Stones get in beside the drive sprocket of our track and hit the hub of its gearbox. I want a guard outside it, 8 a year.

Take the rear end of the track frame's outer rail, at mid-height, as the datum. The rail is 165 high. It has M20 threads, 20 deep, at 60, 310, 560 and 810 forward of the datum. A pivot's flange begins 920 forward.

The sprocket's axis lies 437 behind the datum and 132 above it. The screw heads on the hub's end stand 14 mm inboard of the rail's outer face, and those behind the guard reach 622 behind the datum. The chain runs round the sprocket, and everything within 450 of the axis is free.

A wedged stone pushes the free end in or out with 4 kN. The guard must not touch the hub, and must come off for service.

A flat bar on the rail's outer face does the job: 1,600 long, as high as the rail, cut from S355 plate and bolted to the four threads. It starts 880 forward, 40 clear of the pivot, and reaches 720 past the rail, well beyond the last covered screw.

Stiffness sets the thickness. Pushed inward with 4 kN at its end, a 25 mm plate moves about 9 mm at the farthest screw, inside the 14 mm gap. A 20 mm plate would move 17 and rub. Pushed outward, it bends about the last bolt: 4 kN x 780 mm on 14,900 mm³, net of the hole, is 209 MPa.

The lower rear corner is cut back by 50. It then stays about 317 from the sprocket's axis, which leaves more than 130 mm for stones to fall out past the chain.

The part in CadQuery (millimetres):

```python
"""Sprocket guard, drawn from its front end at mid-height, 880 forward of the datum: x runs rearward and y up.
GUARD_Y and GUARD_BOLT_Y count rearward from a point 4,740 forward of the datum."""

import cadquery as cq

CLEAR = {3: 3.4, 4: 4.5, 6: 6.6, 8: 9, 10: 11, 12: 13.5, 16: 17.5, 20: 22, 24: 25}
RAIL_H = 165
GUARD_Y, GUARD_L, GUARD_T, GUARD_BOLT_Y = 3860, 1600, 25, (3930, 4180, 4430, 4680)


def make_sprocket_guard():
    return (
        cq.Workplane("XY")
        .polyline([(0, -RAIL_H / 2), (GUARD_L - 50, -RAIL_H / 2), (GUARD_L, RAIL_H / 2), (0, RAIL_H / 2)])
        .close()
        .extrude(GUARD_T)
        .pushPoints([(y - GUARD_Y, 0) for y in GUARD_BOLT_Y])
        .circle(CLEAR[20] / 2)
        .cutThruAll()
    )


result = make_sprocket_guard()
```
